Under each motor of a cargo drone sits a tub with electronics, and the motor's carrier is its lid. Keep rain and road spray out of that joint.

All radii are from the motor's axis. The tub's rim has a recess 0.8 mm deep, out to 78.3 mm. Its floor reaches inward to 73.5 mm, and to 68.5 mm at six screw bosses and over the neck that holds the drone's arm, from about 163 to 197 degrees. At 167 degrees a channel 8 mm wide for two leads crosses the floor; it is filled flush with silicone sealant. The lid is flat out to 80 mm and has a centring spigot of 68.45 mm radius. Six M4 screws stand at 73 mm radius, at 30, 90, 150 degrees and so on. Lid and rim must meet metal to metal, because the joint also carries the motor's rocking load.

The lid comes off for service. 120 a year.

Metal must touch metal, so the recess and not the screws' torque sets the squeeze. A 1 mm sheet in a 0.8 mm recess is pressed by 20%, the same at every screw. Ordinary 1 mm sheet can be 0.2 mm thinner and would then not be pressed at all, so it is ordered and checked at 0.95 to 1.05 mm, which gives 16 to 24%. Rubber also takes a set: at each service a ring that measures under 0.9 mm is replaced.

EPDM stands water and weather. The ring is flat, so it is laser cut from sheet without a tool, which suits 120 a year.

It runs from 72 to 78.0 mm radius, and within 8 mm of each screw from 68.8 mm, 0.3 mm clear of the recess wall and of the spigot's bore. Away from the bosses and the neck the rim's floor is narrower still, but the full width at the screws lets the ring close round each of them and lie in place by itself. The 4.5 mm holes leave 2.75 mm of rubber on the outside, where the water comes from, and about 2 mm inside.

The neck is why the inner edge is cut back between the screws. Rubber changes its shape but hardly its volume, and there a ring of full width, 9.2 x 1 = 9.2 mm², would meet a space of 9.85 x 0.8 = 7.9 mm², shut in by the recess wall and the spigot for some 40 mm. The lid would stop up to 0.13 mm short of the metal. From 72 mm radius the section over the neck is 6 mm², or 6.3 mm² in the thickest sheet, which has room, and the ring fits at any of the six turns. At a boss the full width is shut in for only some 8 mm, and the rubber can spread past the boss's sides.

The part in FreeCAD (millimetres):

```python
"""Pod gasket."""

import math
import FreeCAD as App
import Part
from FreeCAD import Vector

CLEAR = {3: 3.4, 4: 4.5, 5: 5.5, 6: 6.6}  # clearance holes
LID_SCREW_R = 73
LID_PILOT_R = 68.5
GASKET_T = 1
GASKET_R = 78.3
GASKET_INNER_R, GASKET_TAB_R = 72, 8  # the inner edge between the screws, and the full width's reach round each screw


def sin(a):
    return math.sin(math.radians(a))


def cos(a):
    return math.cos(math.radians(a))


def polar(r, a):
    return Vector(r * cos(a), r * sin(a), 0)


def ring_of(r, count, start=0):
    return [polar(r, start + 360 * k / count) for k in range(count)]


LID_SCREWS = ring_of(LID_SCREW_R, 6, 30)

part = Part.makeCylinder(GASKET_R - 0.3, GASKET_T)
part = part.cut(Part.makeCylinder(LID_PILOT_R + 0.3, GASKET_T))
part = part.cut([Part.makeCylinder(CLEAR[4] / 2, GASKET_T, p) for p in LID_SCREWS])

# gives the pressed rubber room over the neck
relief = Part.makeCylinder(GASKET_INNER_R, GASKET_T)
relief.rotate(Vector(0, 0, 0), Vector(0, 0, 1), 30)  # puts the seam inside a screw tab
relief = relief.cut([Part.makeCylinder(GASKET_TAB_R, GASKET_T, p) for p in LID_SCREWS])
part = part.cut(relief)

result = part
Part.show(result)
```
